- Holds an LED strip behind a lit bar in a robot's round skirt and keeps stray light out of the base.
- Strip: self-adhesive, 10 mm wide, 2 mm thick, 2 W, bent round 70° of arc and shining outward; its 3 mm lead leaves at one end.
- Datum: the skirt's upright axis, heights from the floor.
- Skirt's inner face: radius 235.7 at z = 183, leaning in 1.5° upward.
- Window in the skirt: 18 mm high, centred at z = 183, about 73° long. The opal pane's back is at radius 233.5.
- A tyre passes behind, so stay outside radius 212.
- The whole bar should look evenly lit.
- 600 a year, indoors.

Six hundred a year of one small, plain shape pays for a simple two-part mould, so this is moulded in ABS, white to throw the light forward.

The section is a U, 1.5 mm thick, swept through 74° so that it covers the window and the strip. The strip lies on its floor at radius 222.5. That puts the LEDs' face 9 mm behind the pane, where a 120° beam has spread to 31 mm, wider than the 18 mm window. That lights the bar's height, but not yet its whole length evenly. The window runs 1.5°, or 6 mm, past the strip at each end, and there the direct light falls to about a sixth. Between LEDs 16.7 mm apart (60 a metre) it falls by 45%; at 8.3 mm (120 a metre), by under 6%. Right over the end of a row it is still only half, so the strip must fill the channel's whole 74°, or 287 mm. It must be made to that length, with 36 LEDs 8 mm apart. The window's ends then lie 2 mm inside the strip's and get 64% of the direct light. Mirror film on the end walls that are described below returns some 85% of the missing 36%, which makes about 95%. The back is at radius 221, clear of the tyre.

Inside, the U is 19 mm high at its mouth, so its edges stay hidden 0.5 mm above and below the window. The flanges taper by 1.5° and leave the mould along the middle radius. Their rims follow the lean of the skirt's wall with 0.1 mm for glue. Open ends would let the lead out, but each would also let light into the base through a gap of about 19 by 13 mm. So each end has a 1.5 mm wall just outside the 74°, as high as the rims. A slot for the 3 mm lead runs from the rim down to the floor, 4.2 mm wide at the rim and 3.5 mm at its foot. Both walls have one, so the lead can leave at either end. The walls lean 37° to the mould's pull and the slots' sides taper like the flanges, so they leave the same two-part mould. What stays open of the slots is stopped with white neutral silicone once the lead is in. Mirror-coated polyester film is then stuck on the inside of both walls, across the slots and notched round the lead.

The part in FreeCAD (millimetres):

```python
"""Light channel. Carries a strip that shines outward, and throws its light on the diffuser. Built about the front of the skirt."""

from math import radians, sin, tan
import FreeCAD as App
import Part
from FreeCAD import Vector

WALL = 3                                # all formed covers
FIT = 0.2                               # glue line round an inset piece
DRAFT = 1.5                             # the lean of formed walls
SKIRT_Z = 57
SKIRT_R = 242
LIGHT_Z = 183
LIGHT_H = 18
LED_R = 222.5
CHANNEL_ARC = 74
CHANNEL_WALL = 1.5
LEAD_SLOT = 3.5                         # at its foot; the lead is 3 thick


def lean(height, draft=DRAFT):
    """How far a formed wall draws in over a height."""
    return height * tan(radians(draft))


def profile(*points):
    """An upright face on XZ through (radius, z) corners; a third number rounds the corner."""
    corners = [Vector(p[0], 0, p[1]) for p in points]
    bends = []
    for i, corner in enumerate(corners):
        if len(points[i]) == 2:
            bends.append((corner,))
            continue
        r = points[i][2]
        behind = (corners[i - 1] - corner).normalize()
        ahead = (corners[(i + 1) % len(corners)] - corner).normalize()
        half = behind.getAngle(ahead) / 2
        start = corner + behind * (r / tan(half))
        middle = corner + (behind + ahead).normalize() * (r / sin(half) - r)
        end = corner + ahead * (r / tan(half))
        bends.append((start, middle, end))
    edges = []
    for i, bend in enumerate(bends):
        edges.append(Part.LineSegment(bends[i - 1][-1], bend[0]).toShape())
        if len(bend) == 3:
            edges.append(Part.Arc(*bend).toShape())
    return Part.Face(Part.Wire(edges))


def channel_rim(z):
    return SKIRT_R - lean(z - SKIRT_Z) - WALL - FIT / 2


low, high, back = LIGHT_Z - LIGHT_H / 2 - 0.5, LIGHT_Z + LIGHT_H / 2 + 0.5, LED_R - CHANNEL_WALL
foot, top, draft = low - CHANNEL_WALL, high + CHANNEL_WALL, lean(channel_rim(LIGHT_Z) - back)
rim = [(channel_rim(z), z) for z in (foot, low, high, top)]
origin, axis = Vector(0, 0, 0), Vector(0, 0, 1)

section = profile(
    (back, foot + draft, CHANNEL_WALL), *rim[:2],
    (LED_R, low + draft, CHANNEL_WALL / 2), (LED_R, high - draft, CHANNEL_WALL / 2),
    *rim[2:], (back, top - draft, CHANNEL_WALL))
channel = section.revolve(origin, axis, CHANNEL_ARC).rotated(origin, axis, -CHANNEL_ARC / 2 - 90)

slot = [(LED_R, LEAD_SLOT / 2), (SKIRT_R, LEAD_SLOT / 2 + lean(SKIRT_R - LED_R))]       # radius, half width
end = profile((back, foot + draft, CHANNEL_WALL), rim[0], rim[-1], (back, top - draft, CHANNEL_WALL))
lead = profile(*((r, LIGHT_Z - half) for r, half in slot), *((r, LIGHT_Z + half) for r, half in slot[::-1]))
walls = []
for side in (1, -1):                    # the end walls keep light out of the base; each has a slot for the lead
    outward = Vector(0, side * CHANNEL_WALL, 0)
    wall = end.extrude(outward).cut(lead.extrude(outward))
    walls.append(wall.rotated(origin, axis, side * CHANNEL_ARC / 2 - 90))

result = channel.multiFuse(walls).removeSplitter()
Part.show(result)
```
